This pinion slides along its axis to choose what a toy robot does.

- Datum: end face of its shaft's bearing boss, 4.6 mm across; distances run outward.
- Partners, all acetal, module 0.5, 20 degrees: an outside gear of 52 teeth at 0.55 to 2.75 mm; a 70-tooth inside sector at 0.25 to 2.85 mm; an outside sector of 52-tooth pitch at 6.25 to 8.85 mm. Outside teeth have profile shift −0.4. All three are pointed over 0.4 mm at the end where the pinion enters.
- Centre distance 15.18 mm to their common axis. Ratio to the outside gears 52 to 9.
- Travel 6 mm. Fully in, the pinion stops the shaft on the boss. It must never mesh with the inner and outer groups together.
- Shaft: 2 mm steel, knurled under the pinion.
- Tooth force 7.7 N folding the body, about 19 N if the motor is stalled.
- 60,000 a year.

The width follows from the gap between the two groups: 6.25 − 2.85 = 3.4 mm. At 3.0 mm the pinion is 0.4 mm clear of one group when it enters the other, yet still covers the outer sector's 2.6 mm.

It enters teeth in both directions, so both ends are pointed: over 0.4 mm the teeth become 0.35 mm thinner and 0.25 mm lower. Nine standard teeth would be badly undercut, so they have a profile shift of +0.4 and a shortened tip.

Moulded nylon suits the acetal partners. About 2.0 mm of full tooth carries the folding load: with a form factor near 0.3, 7.7/(2.0 × 0.5 × 0.3) = 26 MPa. A stalled motor more than doubles that and can strip the teeth, which I accept as the price of a small pinion.

The 1.97 mm bore presses onto the knurl. A short conical nose lengthens it at the outer end. The flat inner end face is the stop.

The part in CadQuery (millimetres):

```python
"""Pinion D. z = 0 is the outer end of its teeth and z runs inward, against the brief's distances: the nose lies below 0, the stop face at 3 mm.
D_X counts from the robot's middle; only the width is taken from it."""

import math
import cadquery as cq

PRESS = 0.03  # round bores on knurled shafts, on the diameter
LEAD_IN = 0.3
MODULE, PRESSURE, BACKLASH, PROFILE_SHIFT = 0.5, 20.0, 0.08, 0.4
POINT, POINT_THIN, POINT_LOW = 0.4, 0.35, 0.5  # teeth that slide into mesh are pointed: over that length, that much thinner and that many modules lower
PINION = 9
SHAFT_D = 2.0
PINION_NOSE_D = 3.5
PINION_NOSE = 0.5


def sin(a): return math.sin(math.radians(a))


def cos(a): return math.cos(math.radians(a))


def tan(a): return math.tan(math.radians(a))


def polar(r, a): return r * cos(a), r * sin(a)


D_X = (-27.8, -24.8)


def toothed(teeth, shift, phase=0.0, addendum=1.0, dedendum=1.25, thinned=BACKLASH):
    """An involute gear's outline, with a tooth at the angle phase."""
    pitch = MODULE * teeth / 2
    base, tip, root = pitch * cos(PRESSURE), pitch + MODULE * (addendum + shift), pitch - MODULE * (dedendum - shift)
    involute = lambda a: math.degrees(tan(a)) - a
    at_pitch = math.degrees((MODULE * (math.pi / 2 + 2 * shift * tan(PRESSURE)) - thinned) / (2 * pitch))
    half = lambda r: at_pitch + involute(PRESSURE) - involute(math.degrees(math.acos(min(base / r, 1))))
    foot = max(base, root)
    outline = cq.Workplane("XY").moveTo(*polar(foot, phase - half(foot)))
    for k in range(teeth):
        a, b = phase + 360 * k / teeth, phase + 360 * (k + 1) / teeth
        rise, fall = ([polar(r, a + way * half(r)) for r in (foot, (foot + tip) / 2, tip)] for way in (-1, 1))
        outline = outline.threePointArc(rise[1], rise[2]).lineTo(*fall[2]).threePointArc(fall[1], fall[0])
        if root < foot:
            outline = outline.lineTo(*polar(root, a + half(foot)))
        outline = outline.lineTo(*polar(root, b - half(foot)))
        if root < foot:
            outline = outline.lineTo(*polar(foot, b - half(foot)))
    return outline.close().val()


def pinion_teeth(end=False): return toothed(PINION, PROFILE_SHIFT, 0, 0.8 - POINT_LOW * end, thinned=BACKLASH + POINT_THIN * end)


def sliding_teeth(outline, z0, z1, pointed):
    """Teeth from z0 to z1 that are pointed at the ends listed. outline(True) is their outline at such an end."""
    low, high = z0 + POINT * (z0 in pointed), z1 - POINT * (z1 in pointed)
    teeth = cq.Workplane("XY").add(outline(False)).toPending().extrude(high - low).translate((0, 0, low))
    for end in pointed:
        full = outline(False).translate(cq.Vector(0, 0, low if end == z0 else high))
        point = outline(True).translate(cq.Vector(0, 0, end))
        teeth = teeth.union(cq.Workplane(obj=cq.Solid.makeLoft([full, point], True)))
    return teeth


def bore(d, z0, z1):
    """A hole along z with a lead-in at both ends."""
    r, c = d / 2, LEAD_IN
    return (
        cq.Workplane("XZ")
        .polyline([(0, z0), (r + c / 2, z0), (r, z0 + c), (r, z1 - c), (r + c / 2, z1), (0, z1)])
        .close()
        .revolve(360, (0, 0, 0), (0, 1, 0))
    )


width = D_X[1] - D_X[0]
nose = cq.Solid.makeCone(
    PINION_NOSE_D / 2, PINION_NOSE_D / 2 - PINION_NOSE * tan(20), PINION_NOSE, cq.Vector(0, 0, 0), cq.Vector(0, 0, -1)
)

result = (
    sliding_teeth(pinion_teeth, 0, width, (0, width))
    .union(cq.Workplane(obj=nose))
    .cut(bore(SHAFT_D - PRESS, -PINION_NOSE, width))
)
```
